Job: carry one end of two reel axles in the side of a wire cart, and tie the front and rear uprights together.

The uprights are 20 mm round tubes with centres 398 mm apart. Measured from midway between them, the axles sit 102 mm to each side, at the same height. They are 18.16 mm over their paint, must turn and slide out by hand, and have a 38 mm flange that stops against this part's face. At the middle, a plate 50 mm wide and 2.5 mm thick butts on one long edge, top or bottom, and can bring 335 N downward. At other times each axle brings up to 98 N.

The part is painted about 0.08 mm thick after joining, which may also pull the holes slightly out of line. It works in site dust. We need 24,000 a year.

This is a beam with two holes, so I make it from flat S235 strip set on edge, 378 mm long to fit between the tubes, and weld it at both ends. A section of 40 x 2.5 matches the plate that butts on it and gives the 38 mm flange a full-height seat. With 335 N at the middle and no help from the end welds, the stress is 335 x 378 / 4 / 667 = 47 MPa.

The holes are 19 mm. Paint brings them to 18.84, which leaves 0.68 mm round the painted axle for weld distortion and dirt. Above and below each hole 10.5 mm of metal remains, over four thicknesses, so the punch doesn't bulge the edge.

At 24,000 a year a press tool is right: pierce, coin, crop. The coining puts a 0.5 mm chamfer on the side where the punch leaves its burr, so the burr can't score the axle's paint.

CAD program (FreeCAD, mm):

```python
"""Strap, drawn lying flat: x runs from upright to upright, y is up in the cart, and the origin is midway between the uprights."""

import FreeCAD as App
import Part
from FreeCAD import Vector

DEPTH = 418
TUBE_D = 20
PLATE_T = 2.5  # thickness of the strip
STRAP_W = 40
STRAP_L = DEPTH - 2 * TUBE_D
SMALL_D = 18
SPOOL_PITCH = 204  # front to rear
SPOOL_YS = (-SPOOL_PITCH / 2, SPOOL_PITCH / 2)
HOLE_PLAY = 1
HOLE_CHAMFER = 0.5  # takes the burr off the axle holes
length = STRAP_L
width = STRAP_W
axle_d = SMALL_D
places = [Vector(y, 0, 0) for y in SPOOL_YS]

strap = Part.makeBox(length, width, PLATE_T, Vector(-length / 2, -width / 2, 0))
for place in places:
    strap = strap.cut(Part.makeCylinder((axle_d + HOLE_PLAY) / 2, PLATE_T, place))

rims = [
    e
    for e in strap.Edges
    if isinstance(e.Curve, Part.Circle) and abs(e.Curve.Center.z) < 1e-6
]
strap = strap.makeChamfer(HOLE_CHAMFER, rims)

result = strap
Part.show(result)
```
